A mobile robot of about 265 kg is hoisted in the workshop by four M12 lifting eyes to DIN 580, whose shanks are 20.5 mm long. Design the piece that anchors one eye to the robot's 6.35 mm steel floor plate, at an 18 mm hole that lies 200 mm to the side of the centreline. Two slings may carry everything at 45°, which puts 1.8 kN on an eye. A battery 350 mm wide slides past on the centreline, and nothing may stand out under the floor. The yearly need is 1,600.

A 6.35 mm plate holds under four turns of M12, so the eye needs a longer thread. I turn a boss from S355 bar, which welds to the floor, and tap it once it is in the frame, so that heat can't spoil the thread.

The body is 24 mm in diameter and stands 21 mm above the plate; its top 5 mm are a head of 32 mm. A spigot of 17.7 × 5 mm drops into the 18 mm hole and places the boss for welding; it ends 1.35 mm short of the plate's underside. The through hole is thus 26 mm long and hides the whole 20.5 mm shank.

A 3 mm weld throat round the body has 226 mm², so 1.8 kN gives 8 MPa. At 45°, 1.3 kN of it pulls sideways in the eye, about 47 mm above the weld, and adds 61 N m or 45 MPa. The foot's side is 188 mm from the centreline, 13 mm from the battery before the weld.

The head is there for the eye's collar, which is 30 mm across and must bear all round before the eye may be pulled at 45°. A plain 24 mm boss would give it a flat of only 22 mm inside the chamfer; the head gives it 30 mm and stays 9 mm from the battery. The foot keeps to 24 mm, because a weld round 32 mm would come within 5 mm of the battery.

The part in CadQuery (millimetres):

```python
"""Eye boss."""

import cadquery as cq

EYE_D = 24
EYE_H = 21
EYE_HEAD_D = 32  # inside its chamfer, the eye's 30 mm collar bears all round
EYE_HEAD_T = 5
EYE_SPIGOT = 17.7
EYE_SPIGOT_L = 5
LEAD_IN = 0.5

boss = (
    cq.Workplane("XY")
    .circle(EYE_D / 2)
    .extrude(EYE_H - EYE_HEAD_T)
    .faces(">Z").workplane()
    .circle(EYE_HEAD_D / 2)
    .extrude(EYE_HEAD_T)
    .faces("<Z").workplane()
    .circle(EYE_SPIGOT / 2)
    .extrude(EYE_SPIGOT_L)
    .faces("<Z").edges().chamfer(LEAD_IN)
    .faces(">Z").edges().chamfer(1)
    .faces(">Z").workplane()
    .hole(12)
)

result = boss
```
